Joins a gearmotor to the hanging lead screw of a lift, and hangs the screw on its bearing. Heights are from the bearing's upper face.
- Screw journal: 12 mm diameter, ending at 18 mm, with a 5 mm cross hole at 9 mm.
- Motor shaft: 12 mm diameter, coming down to 21 mm, with a flat 0.5 mm deep.
- Bearing: 6001. Only its inner ring turns, and that ring is 17 mm across at the top.
- Room: a 25 mm bore round it, and the motor's pilot at 43 mm.
- A hex key can reach in from the rear at 28 mm.
- Torque 2.1 N m, 3 N m at peak. The screw pulls down with 900 N, 1,300 N at peak.
- The motor must come off without dropping the screw.
- 40 a year.

Two different joints suit the two shafts. The screw's end carries the load, so a 5 mm pin goes through it and both walls. At peak each shear face sees 650 N of pull and 250 N from the torque, together about 700 N, or 36 MPa. The motor's end only turns, so an M4 set screw at 28 mm on the flat will do, and loosening it frees the motor while the pin still holds the screw.

I turn the sleeve from 303 bar: 22 mm outside, 38 mm long, with one reamed 12 mm bore that lines up both shafts. It clears the surrounding bore by 1.5 mm.

The lowest millimetre steps down to 16 mm. That foot stands on the inner ring alone; the full 22 mm would hang over the fixed outer parts. The foot's ring of 88 mm² carries 1,300 N at 15 MPa.

The part in CadQuery (millimetres):

```python
"""Lift coupling."""

import cadquery as cq

LIFT_PIN = 5

# (diameter, height) corners
profile = [(12, 0), (16, 0), (16, 1), (22, 1), (22, 37.5), (21, 38), (12, 38)]

part = (
    cq.Workplane("XZ")
    .polyline([(d / 2, z) for d, z in profile])
    .close()
    .revolve(360, (0, 0, 0), (0, 1, 0))
)

# Lift pin hole, across both walls
part = part.cut(
    cq.Workplane("YZ", origin=(-11, 0, 9)).circle(LIFT_PIN / 2).extrude(22)
)

# Threaded M4 hole at the major diameter, through one wall
part = part.cut(
    cq.Workplane("XZ", origin=(0, 11, 28)).circle(4 / 2).extrude(6)
)

result = part
```
